Inside each fixed rear wheel of a tow tractor, two 6305 ball bearings sit on a 24.98 mm axle with 42 mm between their inner rings, which are 36 mm across at the shoulder. Something must hold the rings that far apart while an end bolt clamps the whole stack with up to 40 kN; the hub around it is bored to 54 mm, with its shoulders for the outer rings also 42 mm apart, the bearings are sealed, and the floors are dry. Yearly need: 300.

The clamp force must go from one inner ring to the other without touching the turning hub or the seals. That makes it a tube, turned from free-cutting 11SMnPb30 bar, which machines quickly, and zinc-plated.

Its length is the 42 mm between the rings. If it were shorter than the distance between the hub's shoulders, the bolt would clamp the balls, so it is turned to 42 mm +0.1/0, and the wheels are ordered with 42 mm +0/-0.1 between their shoulders. The second bearing is pressed in only until its inner ring meets the sleeve. Both ends come from turning, because an end out of square would tilt a ring. The bore of 25.2 mm slides over the axle with 0.22 mm of play.

The outside is 32 mm, so the end stays 2 mm inside the ring's shoulder all round. The end face is 245 mm², but the ring's own bore corner, 1.1 to 2 mm wide, leaves part of it bare. The two outer edges are therefore broken by only 0.2 mm. At worst sleeve and ring then touch between 29 and 31.6 mm across, on 124 mm², and 40 kN gives 323 MPa, below the yield of drawn bar, about 375 MPa. A break of 0.5 mm, as the bore's edges have, would leave 94 mm² and 424 MPa, so the end would bed in and the bolt lose some of its clamp. The broken edges also keep burrs off the ring faces.

The part in CadQuery (millimetres):

```python
"""Bearing sleeve."""

import cadquery as cq

REAR_W = 76
REAR_BEARING = (25, 62, 17)  # 6305
SLEEVE_D, SLEEVE_BORE = 32, 25.2
SLEEVE_L = REAR_W - 2 * REAR_BEARING[2]

BREAK = 0.5
OUTER_BREAK = 0.2  # small, because the ring bears only on the outer part of the end
d = SLEEVE_D
bore = SLEEVE_BORE
length = SLEEVE_L

result = (
    cq.Workplane("XY")
    .circle(d / 2)
    .circle(bore / 2)
    .extrude(length)
    .edges("%CIRCLE")
    .edges(cq.selectors.RadiusNthSelector(0))
    .chamfer(BREAK)
    .edges("%CIRCLE")
    .edges(cq.selectors.RadiusNthSelector(-1))
    .chamfer(OUTER_BREAK)
)
```
